An encoder is pushed onto the rear end of a motor's shaft. This part grips that shaft and carries the encoder's bearings and disc. Datum: its end that faces the motor.

- Motor shaft: 9.97 mm, reaching 19 mm in, with a flat 0.5 mm deep on one side, 4 mm from the datum.
- Two bearings, 15 × 24 × 5 mm, from 10.5 and 17.5 mm, glued on.
- A disc hub with a 15 mm bore, glued on from 22.5 to 27 mm.
- It must come off the motor with a hex key. There is access from the side only, between 0 and 9 mm.
- Oil from the motor shaft must not reach the disc.
- Room for the gripping end: 28 mm diameter.
- 1,500 rpm, with little torque; 400 a year.

Over the 10 mm bore a 15 mm bearing seat leaves a wall of only 2.5 mm, too thin for a good thread. The grip therefore gets a head of its own, 22 mm across and 8 mm long, with 6 mm of wall for two M4 set screws. They stand 90 degrees apart: one presses on the shaft's flat, and both push the shaft into the opposite side of the bore.

The bore is blind. It is 20.5 mm deep, 1.5 mm more than the shaft needs, and the closed end keeps oil from the disc.

A 17.5 mm shoulder ends at 10.5 mm and stops the first bearing. The seat behind it is 14.98 mm, which leaves 0.02 mm for glue. Free-cutting stainless steel doesn't rust in the bare fit. It is turned from bar, then cross-drilled and tapped for the set screws. Tumbling takes off the outer burrs, but not surely those that the two threads leave inside the blind bore, where the shaft has only 0.03 mm of play. The bore is therefore reamed to size after tapping.

The part in FreeCAD (millimetres):

```python
"""Hollow shaft."""

import math
import FreeCAD as App
import Part
from FreeCAD import Vector

ENCODER_BEARING = (15, 24, 5, 17.9)
STUB_D = 10
SHAFT_END_Z = 217
BOND = 0.02
CARRIER_Z = 208
LAND_AT = 5.5
LAND_L = 2
SLEEVE_Z, CLAMP_D, CLAMP_L, SLEEVE_SHOULDER_D, SET_SCREW_Z = 198, 22, 8, 17.5, 202
DISC_HUB_NOSE = 1
DISC_HUB_T = 2.5
CODE_T = 1
ENCODER_BEARING_ZS = (CARRIER_Z + LAND_AT - ENCODER_BEARING[2], CARRIER_Z + LAND_AT + LAND_L)
DISC_HUB_Z = ENCODER_BEARING_ZS[1] + ENCODER_BEARING[2]
DISC_HUB_L = DISC_HUB_NOSE + DISC_HUB_T + CODE_T
SLEEVE_L = DISC_HUB_Z + DISC_HUB_L - SLEEVE_Z


def polar(r, angle):
    return r * math.cos(math.radians(angle)), r * math.sin(math.radians(angle))


def chamfered(profile):
    """The profile's points, with each corner that names a chamfer cut off."""
    points = []
    for k, (d, z, *size) in enumerate(profile):
        if not size:
            points.append((d, z))
            continue
        for other in (profile[k - 1], profile[(k + 1) % len(profile)]):
            share = size[0] / math.hypot((other[0] - d) / 2, other[1] - z)
            points.append((d + (other[0] - d) * share, z + (other[1] - z) * share))
    return points


def half_section(profile):
    """The face that, revolved about z, gives the profile."""
    points = [Vector(d / 2, 0, z) for d, z in chamfered(profile)]
    return Part.Face(Part.makePolygon(points + points[:1]))


SLEEVE_SEAT_D = ENCODER_BEARING[0] - BOND
SLEEVE_SEAT_AT, SLEEVE_DEPTH = ENCODER_BEARING_ZS[0] - SLEEVE_Z, SHAFT_END_Z + 1.5 - SLEEVE_Z
SLEEVE_PROFILE = [
    (STUB_D, 0, 0.5), (CLAMP_D, 0, 0.5), (CLAMP_D, CLAMP_L, 0.5), (SLEEVE_SHOULDER_D, CLAMP_L), (SLEEVE_SHOULDER_D, SLEEVE_SEAT_AT),
    (SLEEVE_SEAT_D, SLEEVE_SEAT_AT), (SLEEVE_SEAT_D, SLEEVE_L, 0.5), (0, SLEEVE_L), (0, SLEEVE_DEPTH + 0.3 * STUB_D), (STUB_D, SLEEVE_DEPTH),
]
SET_SCREW_ANGLES = (90, 180)

sleeve = half_section(SLEEVE_PROFILE).revolve(Vector(0, 0, 0), Vector(0, 0, 1), 360)
for angle in SET_SCREW_ANGLES:
    sleeve = sleeve.cut(Part.makeCylinder(4 / 2, CLAMP_D, Vector(0, 0, SET_SCREW_Z - SLEEVE_Z), Vector(*polar(1, angle), 0)))

result = sleeve
Part.show(result)
```
